A servo steers a pool robot by turning a hood that aims its water jet. This gear links the servo's sealed shaft to the hood's toothed ring.

Heights are from the start of the flat on the servo shaft, upward.
- Shaft: 6 mm, a flat 2 mm from its centre, ending at 10 mm, with an M2.5 thread in its end.
- A duct floor lies from 21.5 to 24.0 mm, with a hole of 11.8 mm on the shaft's axis.
- Ring to be driven: 56 teeth, module 1.5, 20°, from 24.1 to 30.1 mm, its axis 54 mm away.
- Room above the floor: 29 mm across, up to 32 mm.
- Torque 0.2 N m, peak 0.35 N m; up to 382° each way.
- Under water, with fine sand, no grease. Fitted from above, after the floor is in place.
- Yearly need: 40,000.

A centre distance of 54 mm at module 1.5 leaves 72 teeth for the pair, so this gear has 16 and the ratio is 3.5. Its teeth are 6.6 mm high and bear on 5.6 mm of the ring's 6 mm.

At 0.35 N m the tooth force is 0.35/0.012 = 29 N. On 5.6 mm of face that gives about 12 MPa at the root, which unfilled acetal carries. It also runs wet without grease.

The teeth sit well above the shaft's end, so a stem reaches down through the floor. It is 11.2 mm thick at the top, which leaves 0.3 mm all round in the hole, and tapers for the mould. A flatted socket 10 mm deep in its foot takes the torque.

The stem is hollow from above, 6.6 mm wide, so that the M2.5 screw and its driver reach the shaft's end. A recess inside the teeth leaves a rim of about 2.4 mm, close to the stem's wall, and the moulding cools evenly.

The gear's underside is at 24.5 mm, 0.5 mm above the duct floor. The shaft's end sets its height, and the tolerances of servo, cover, floor and gear can add up to 0.3 mm or more. Flush with the ring's underside, the gear would have only 0.1 mm there, and could rub on the floor and grind sand. The higher underside costs 0.4 mm of the ring's face. The top of the teeth, at 31.1 mm, stays 0.9 mm under the room's ceiling.

CAD program (build123d, mm):

```python
"""Vane pinion: the gear that turns the hood. Its axis is z, and the flat on the servo shaft starts at z = 150."""

from math import acos, cos, degrees, pi, radians, sin, tan
from build123d import *

WALL = 2.5
DRAFT = 0.6
SIDES = (-1, 1)
TOP = Plane.XY


def slope(angle):
    return tan(radians(angle))


def polar(r, angle, centre=(0, 0)):
    return centre[0] + r * cos(radians(angle)), centre[1] + r * sin(radians(angle))


def rect(u0, u1, v0, v1, r=0):
    (u0, u1), (v0, v1) = sorted((u0, u1)), sorted((v0, v1))
    return [(u0, v0, r), (u1, v0, r), (u1, v1, r), (u0, v1, r)]


def inset(corners, by):
    """Corners (u, v, radius) moved inward by one distance, or by one for each edge."""
    n = len(corners)
    by = by if isinstance(by, list) else [by] * n
    at = [Vector(*p[:2]) for p in corners]
    way = 1 if sum(at[k - 1].cross(at[k]).Z for k in range(n)) > 0 else -1
    out = []
    for k, p in enumerate(corners):
        a, b = (at[k] - at[k - 1]).normalized(), (at[(k + 1) % n] - at[k]).normalized()
        turn = a.cross(b).Z
        move = (b * by[k - 1] - a * by[k]) * (way / turn) if abs(turn) > 1e-6 else Vector(-a.Y, a.X) * (way * by[k])
        r = p[2] if len(p) > 2 else 0
        out.append((p[0] + move.X, p[1] + move.Y, r and max(r - (by[k] + by[k - 1]) / 2 * (1 if turn * way > 0 else -1), 0.3)))
    return out


def outline(corners, h=0):
    """A closed wire at height h through corners (u, v, radius)."""
    at, ends = [Vector(p[0], p[1], h) for p in corners], []
    for k, p in enumerate(corners):
        a, b = (at[k - 1] - at[k]).normalized(), (at[(k + 1) % len(at)] - at[k]).normalized()
        r, half = p[2] if len(p) > 2 else 0, radians(a.get_angle(b)) / 2
        ends.append((at[k] + a * (r / tan(half)), at[k] + (a + b).normalized() * (r / sin(half) - r), at[k] + b * (r / tan(half))) if r else (at[k],))
    edges = []
    for k, end in enumerate(ends):
        edges += [Edge.make_three_point_arc(*end)] if len(end) > 1 else []
        edges.append(Edge.make_line(end[-1], ends[(k + 1) % len(ends)][0]))
    return Wire(edges)


def stack(corners, *levels, on=TOP, lean=0):
    """A ruled loft of one outline through levels (height, inset); with lean, it is drawn aslant."""
    return on * Solid.make_loft([Pos(0, lean * h) * outline(inset(corners, by), h) for h, by in levels], ruled=True)


def prism(corners, h0, h1, draft=DRAFT, on=TOP, less=0):
    """The outline at h0, drawn to h1; it narrows by the draft."""
    if not draft:
        return on * Solid.extrude(Face(outline(inset(corners, less), h0)), (0, 0, h1 - h0))
    return stack(corners, (h0, less), (h1, less + abs(h1 - h0) * slope(draft)), on=on)


def turned(profile, at=(0, 0), on=TOP):
    """A profile (r, height, radius) revolved about the plane's normal."""
    return on * (Pos(*at) * Solid.revolve(Plane.XZ * Face(outline(profile)), 360, Axis.Z))


def peg(d, h0, h1, at=(0, 0), draft=DRAFT, on=TOP):
    """A round of diameter d at h0 that narrows toward h1: a boss, or the pin that cores a hole."""
    return turned([(0, h0), (d / 2, h0), (d / 2 - abs(h1 - h0) * slope(draft), h1), (0, h1)], at, on)


def rod(d, h0, h1, at=(0, 0), on=TOP):
    return peg(d, h0, h1, at, 0, on)


def spur(module, teeth, h0, h1, tip, root, shift=0, backlash=0.3, draft=DRAFT):
    """Involute teeth of 20 degrees, one of them on +x, full at h0 and drafted toward h1."""
    pitch = module * teeth / 2
    base = pitch * cos(radians(20))

    def section(h, less):
        def half(r):
            roll = acos(base / max(r, base))
            return degrees((module * (pi / 2 + 2 * shift * slope(20)) - backlash) / 2 / pitch + slope(20) - radians(20) - tan(roll) + roll - 1.1 * less / r)

        radii, edges = (root - less, (root + tip) / 2 - less, tip - less), []
        for k in range(teeth):
            a = 360 * k / teeth
            rise, fall = ([(*polar(r, a + s * half(r)), h) for r in radii] for s in SIDES)
            following = (*polar(radii[0], a + 360 / teeth - half(radii[0])), h)
            edges += [Edge.make_three_point_arc(*rise), Edge.make_line(rise[2], fall[2]), Edge.make_three_point_arc(*fall[::-1]),
                      Edge.make_line(fall[0], following)]
        return Wire(edges)

    return Solid.make_loft([section(h0, 0), section(h1, abs(h1 - h0) * slope(draft))], ruled=True)


def flatted(d, flat, h0, h1, draft=0, flats=1):
    """A shaft end or socket with a flat toward +x, or with two that face each other."""
    return peg(d, h0, h1, draft=draft) & prism(rect(-flat if flats == 2 else -d, flat, -d, d), h0, h1, draft)


def cut(*shapes):
    """Takes the shapes out of the piece being built."""
    add(list(shapes), clean=False, mode=Mode.SUBTRACT)


def join(*shapes):
    """Adds the shapes to the piece being built."""
    add(list(shapes), clean=False)


SMALL_SEAL = (6, 16, 5)
VANE_MODULE = 1.5
VANE_PINION_TEETH = 16
SERVO_END = 160
DUCT_Z = (174, 225.5)

# The underside clears the duct floor by 0.5, as the tolerances of servo, cover, floor and gear can take 0.3 or more.
low, pitch, foot = DUCT_Z[0] + 0.5, VANE_MODULE * VANE_PINION_TEETH / 2, SERVO_END - 10
with BuildPart() as pinion:
    join(spur(VANE_MODULE, VANE_PINION_TEETH, low, low + 6.6, pitch + VANE_MODULE, pitch - 1.25 * VANE_MODULE, backlash=0.25), peg(11.2, low, foot))
    cut(peg(15.4, low + 6.6, low + WALL), peg(6.6, low + WALL, SERVO_END + 2), flatted(SMALL_SEAL[0] + 0.3, 2.15, foot, SERVO_END, 0.55),
        rod(2.9, SERVO_END, SERVO_END + 2))

result = pinion.part
```
